The front guide of a linear actuator, 240 a year. A stainless rod slides through it at up to 290 mm/s, without oil, at 5 to 40 °C. The rod is 33.94 mm across and has one flat, 12.97 mm from its axis. The guide must also stop the rod from turning, against about 6.4 N·m.

With the rod fully out, the guide carries 1.6 kN sideways at rated thrust and 4.5 kN for moments.

It sits in the actuator's aluminium nose, in a 44 mm bore that runs from 4.5 to 20.5 mm behind the front face. The nose has two flat cheeks, 34 mm to each side of the axis and square to the rod's flat, which may be drilled through.

Running dry points to bronze-filled PTFE. Over 34 × 16 mm the side load is 3 MPa at rated thrust and 8 MPa at the peak, so I use the whole length of the seat.

The bush is turned to 44.08 mm, a 0.08 mm press fit. Pressing and warmth close the bore, so it is cut 0.12 mm oversize, to 34.12 mm. The play left when hot is to be tested.

The bore has the rod's flat, and that is what stops the rod. It is milled, with R1.6 reliefs in its two corners so that the cutter can finish the flat.

A press fit in a soft plastic can't be trusted with the torque. Two 8 mm pockets, 2.7 mm deep, take dowels through the nose's cheeks. They leave 2.2 mm of wall to the bore.

CAD program (FreeCAD, mm):

```python
"""Nose bush. Bronze-filled PTFE. It guides the rod and keys it by its flat; two of the nose's dowels key the bush"""

import math
import FreeCAD as App
import Part
from FreeCAD import Vector

PRESS = {8: 0.04, 44: 0.08}  # interference by diameter: twice what lathe and reamer scatter
LEAD_IN = 0.5
LOCATOR_D = 8
LOCATOR_OUT = 3.3
BARREL_D = 68
LIP_T = 3
WIPER_ROOM = (40, 1.5)
BUSH_D = 44
BUSH_L = 16
BUSH_DOWEL_L = 18
BUSH_CLOSURE = 0.12  # the bore is cut so much larger: it closes as the bush is pressed in, and as it warms
BUSH_TOP = -LIP_T - WIPER_ROOM[1]
BUSH_END = BUSH_TOP - BUSH_L
ROD_D = 34
ROD_FLAT = 13
X = Vector(1, 0, 0)

BUSH_DOWEL = (0, BUSH_TOP - BUSH_L / 2)
BUSH_DOWEL_SEAT = BUSH_DOWEL_L - LOCATOR_OUT


def rod_way(relief, grip, low, high):
    """The bore: the rod's nominal section, larger by -grip all round; each corner of the flat is relieved for the cutter."""
    radius = ROD_D / 2 - grip
    corner = Vector(grip - ROD_FLAT, math.sqrt(radius ** 2 - (ROD_FLAT - grip) ** 2), 0)
    inward = (X - corner / corner.Length).normalize()
    centre = corner + inward * (relief - 0.1)
    length = high - low
    rod = Part.makeCylinder(radius, length, Vector(0, 0, low))
    flat = Part.makeBox(ROD_D, 2 * ROD_D, length, Vector(corner.x, -ROD_D, low))
    reliefs = [Part.makeCylinder(relief, length, Vector(centre.x, s * centre.y, low)) for s in (-1, 1)]
    return rod.common(flat).multiFuse(reliefs).removeSplitter()


BUSH_RELIEF = 1.6

bush = Part.makeCylinder((BUSH_D + PRESS[BUSH_D]) / 2, BUSH_L, Vector(0, 0, BUSH_END))
bush = bush.makeChamfer(LEAD_IN, [e for e in bush.Edges if isinstance(e.Curve, Part.Circle)])
bush = bush.cut(rod_way(BUSH_RELIEF, -BUSH_CLOSURE / 2, BUSH_END - 1, BUSH_TOP + 1))
for s in (-1, 1):
    x, z = BUSH_DOWEL
    bush = bush.cut(Part.makeCylinder(LOCATOR_D / 2, BUSH_DOWEL_SEAT, Vector(x, s * BARREL_D / 2, z), Vector(0, -s, 0)))

result = bush.removeSplitter()
Part.show(result)
```
